Turned by gloved fingers, this screw sets the gap of a pair of locking clamp pliers and then takes 6.8 kN of end thrust each time they lock. It runs in a 3/8-16 UNC thread 11 mm long, in a neck 13 mm across at the very end of the handle, and pushes a hardened round heel of 6.6 mm radius and 5 mm thickness. With the pads together the heel's contact lies 34.9 mm ahead of the thread's front end; from there the screw must go 3.2 mm further in and 28.6 mm out on a full thread. Spatter and grinding dust reach it, oil only sometimes, and 60,000 are wanted a year.

Travel fixes the lengths. Wound out, the neck holds the screw from 6.3 mm behind its tip, so full diameter starts at 5 mm. Wound in, the neck ends 49.1 mm from the tip, so a 53.5 mm shank keeps the knob 4.4 mm off the handle.

I cold head it in 23MnB4 with the thread and knurl rolled, and harden it to 44 HRC because of the tip. A 6.6 mm radius heel, 5 mm thick, on a flat gives about 2750 MPa of contact pressure at 6.8 kN. The line will bed in slightly at the first hard lockings. The tip is therefore reduced to 7.5 mm, below the bore of the tapped thread, so that a marked edge still passes through the neck.

The knob is 18 mm across and 8.5 mm long, with a diamond knurl for gloves.

CAD program (CadQuery, mm):

```python
"""Adjusting screw. Along z from its flat tip."""

import cadquery as cq

THREAD = 9.525
TIP_D = 7.5
TIP_L = 3
THREAD_FROM = 5
SCREW_L = 53.5
KNOB_D, KNOB_L, KNOB_R = 18, 8.5, 2
KNURLS, KNURL_ANGLE, KNURL_DEPTH = 26, 30, 0.55

screw = (
    cq.Workplane("XZ")
    .polyline([(0, 0), (TIP_D / 2, 0), (TIP_D / 2, TIP_L), (THREAD / 2, THREAD_FROM), (THREAD / 2, SCREW_L),
               (KNOB_D / 2, SCREW_L), (KNOB_D / 2, SCREW_L + KNOB_L), (0, SCREW_L + KNOB_L)])
    .close()
    .revolve(360, (0, 0, 0), (0, 1, 0))
    .faces(">Z").edges().fillet(KNOB_R)
    .faces("|Z exc >Z").edges().fillet(0.5)
)

for hand in (1, -1):  # diamond knurl
    groove = (
        cq.Workplane("XY")
        .polygon(4, 2 * KNURL_DEPTH)
        .extrude(0.75 * KNOB_L, both=True)
        .rotate((0, 0, 0), (1, 0, 0), hand * KNURL_ANGLE)
        .val()
    )
    grooves = (
        cq.Workplane("XY", origin=(0, 0, SCREW_L + (KNOB_L - KNOB_R) / 2))
        .polarArray(KNOB_D / 2, 0, 360, KNURLS)
        .eachpoint(lambda loc: groove.moved(loc))
    )
    screw = screw.cut(grooves)

result = screw
```
